The whole load of a glass lifter passes through one tilt hinge. Its pin joins a fork to the hub block between the fork's cheeks.

- Block: 58 mm wide, with two lined bushes of 25 mm bore, each 20 mm long, near its sides.
- Cheeks: 15 mm thick, 60 mm apart, with 25 mm bores. As welded, the fork measures 90 to 92.6 mm over its outsides.
- An M8 set screw in each cheek points at the pin.
- Load: 17 kN across the pin, shared by both cheeks, with an 800 kg pane upright.
- The block swings through 90° on the pin; the pin itself stays still in the cheeks.
- It can't be allowed to creep out sideways, nor may whatever keeps it in squeeze the cheeks together.
- Wet, gritty sites. 200 a year.

The pin is made in 42CrMo4 and ground to 24.96 mm, a running fit in the 25 mm bushes. The set screws hold it still, so that all wear goes to the bushes.

To keep it in, each end is tapped M10, 25 mm deep, for a screw and a large washer. The length is 93.4 mm, 0.8 mm more than the widest fork, so the washers tighten on the pin and never on the cheeks.

The threads reach past the cheeks' inner faces, so the shear section is a ring of about 410 mm². Half of 17 kN on it gives 21 MPa. Bending counts for more: 8.5 kN x 20 mm, from mid cheek to mid bush, gives about 110 MPa. Plain C45 would bear that, with its yield at about 300 MPa; quenched and tempered 42CrMo4 yields at about 750 MPa and leaves more in hand for jolts. The bushes see 8.5 kN on 25 x 20 mm, or 17 MPa.

Both ends have a 1 mm chamfer to lead through four bores in line. Zinc plating against rust would need the running face masked to keep its size. Left bare, that face would rust on wet sites and score the lining of the bushes, so the whole pin is turned to 24.90 mm instead, hard chromed, baked at about 200 °C to drive out hydrogen, and ground to 24.96 mm, which leaves 0.03 mm of chrome all round. The threads are plugged in the bath, and thread locker on the screws keeps water out of them. The set screws may crack the chrome where they press, but that is inside the cheeks, clear of the bushes.

The part in FreeCAD (millimetres):

```python
"""Hinge pin. Longer than the widest fork, so that its end washers never pinch the hinge; a set screw in each cheek keeps it from turning."""

import FreeCAD as App
import Part
from FreeCAD import Vector

SIDES = (-1, 1)
TUBE = 60
FACE = TUBE / 2
RUN_FIT = 0.04
HINGE_BUSH = (25, 28, 21.5, 35)
HINGE_D = HINGE_BUSH[0]
HINGE_TAP_DEEP, HINGE_DRILL_DEEP = 25, 31
CHEEK_T = 15
FORK_X = FACE + CHEEK_T
FORK_SCATTER = 2.6  # the welded fork may be so much wider, by the limits of its tube and plates
HINGE_L = 2 * FORK_X + FORK_SCATTER + 0.8

pin = Part.makeCylinder((HINGE_D - RUN_FIT) / 2, HINGE_L, Vector(0, 0, -HINGE_L / 2))  # as ground, with 0.03 mm of hard chrome all round
pin = pin.makeChamfer(1, [e for e in pin.Edges if isinstance(e.Curve, Part.Circle)])
for s in SIDES:
    end = Vector(0, 0, s * HINGE_L / 2)
    inward = Vector(0, 0, -s)
    pin = pin.cut(Part.makeCylinder(10 / 2, HINGE_TAP_DEEP, end, inward))
    pin = pin.cut(Part.makeCylinder(8.5 / 2, HINGE_DRILL_DEEP, end, inward))

result = pin
Part.show(result)
```
